Inside a servo motor's rear housing, one piece must carry the rear bearing and the position sensor on the same axis. Distances run from the rear face of the housing's aluminium bulkhead, which has an 82 mm bore and four M5 threads on a 94 mm circle at 45°, in a room of 112 mm. The bearing, 52 x 15 mm, starts 14 mm ahead of that face. It must slide as the shaft grows, pushed forward by a wave washer 2.4 mm high, and takes about 100 N sideways. The shaft is 25 mm thick in the bearing and 20 mm from 2 mm behind the face on, and ends 7 mm behind the face. The sensor's clamping ring spreads in a 65 mm seat between 8.5 and 17 mm behind it. A sheet guard passes 34 mm above the axis ahead of the bulkhead. It gets to about 100 °C. 2,000 a year.

An aluminium seat would open by about 0.04 mm round the 52 mm ring when 70 K warmer, and a ring that must slide can't be clamped. Cast iron grows nearly as bearing steel does, so the fit stays. It is turned from continuous-cast bar.

The hub reaches 14 mm forward with 6 mm of wall round the bearing; at 64 mm across it passes 2 mm under the guard. A 3.6 mm floor backs the washer. A spigot 4 mm high centres the piece in the bulkhead, and a flange of 104 x 7 mm takes the screws.

Behind the flange a 73 mm collar, 11 mm long, forms the sensor's seat with 4 mm of wall. Spigot, face and bearing seat are cut in one chucking, so the bearing runs true to the housing.

The model, in build123d:

```python
"""Bearing holder."""

import math
from build123d import *

CLEARANCE = {3: 3.4, 4: 4.5, 5: 5.5, 6: 6.6, 8: 9}
LEAD_IN = 0.5
BULKHEAD_BORE = 82
REAR_BEARING = (25, 52, 15)
WAVE_WASHER = (43.5, 51.6, 0.6, 2.4)  # bore, outside, sheet, working height
HOLDER = (104, 7)
HOLDER_SPIGOT = 4
HOLDER_HUB = (64, 14)
HOLDER_COLLAR = (73, 11)  # round the encoder's coupling
HOLDER_CIRCLE = 94
HOLDER_FLOOR = REAR_BEARING[2] + WAVE_WASHER[3] - HOLDER_HUB[1]
HOLDER_BORE = 21
ENCODER_SEAT = 65  # H8, for its expanding coupling


def polar(radius, degrees):
    return radius * math.cos(math.radians(degrees)), radius * math.sin(math.radians(degrees))


def on_circle(diameter, count, first=45):
    return [polar(diameter / 2, first + 360 * k / count) for k in range(count)]


def polygon(points, plane=Plane.XY):
    """A face through points (u, v) or (u, v, corner radius)."""
    with BuildSketch(plane) as face:
        Polygon(*[p[:2] for p in points], align=None)
        for u, v, radius in (p for p in points if len(p) > 2):
            fillet(face.vertices().sort_by_distance((u, v, 0))[0], radius)
    return face.sketch


def half_section(points):
    """The face that a round piece is revolved from, through points (diameter, z) or (diameter, z, corner radius)."""
    return polygon([(p[0] / 2, *p[1:]) for p in points], Plane.XZ)


def holes(places, diameter, start, end, plane=Plane.XY):
    """Drilled or tapped holes from z = start to z = end."""
    with BuildPart() as drills:
        with BuildSketch(plane.offset(min(start, end))):
            with Locations(*places):
                Circle(diameter / 2)
        extrude(amount=abs(end - start))
    return drills.part


HOLDER_SEAT = REAR_BEARING[1] + 0.02  # the outer ring slides as the shaft warms
HOLDER_LEAD_IN = 1.2
HOLDER_SPIGOT_FIT = BULKHEAD_BORE - 0.02  # H7/h6
HOLDER_TOP = HOLDER[1] + HOLDER_COLLAR[1]

(flange, thick), (hub, long), collar, top, c = HOLDER, HOLDER_HUB, HOLDER_COLLAR[0], HOLDER_TOP, LEAD_IN
with BuildPart() as holder:
    revolve(half_section([(HOLDER_BORE, thick), (ENCODER_SEAT, thick), (ENCODER_SEAT, top - c), (ENCODER_SEAT + 2 * c, top), (collar - 2 * c, top), (collar, top - c), (collar, thick),
                          (flange - 2 * c, thick), (flange, thick - c), (flange, 0), (HOLDER_SPIGOT_FIT, 0), (HOLDER_SPIGOT_FIT, c - HOLDER_SPIGOT),
                          (HOLDER_SPIGOT_FIT - 2 * c, -HOLDER_SPIGOT), (hub, -HOLDER_SPIGOT), (hub, c - long), (hub - 2 * c, -long), (HOLDER_SEAT + 2 * HOLDER_LEAD_IN, -long),
                          (HOLDER_SEAT, HOLDER_LEAD_IN - long), (HOLDER_SEAT, HOLDER_FLOOR), (HOLDER_BORE, HOLDER_FLOOR)]), Axis.Z)
    add(holes(on_circle(HOLDER_CIRCLE, 4), CLEARANCE[5], 0, thick), mode=Mode.SUBTRACT)

result = holder.part
```
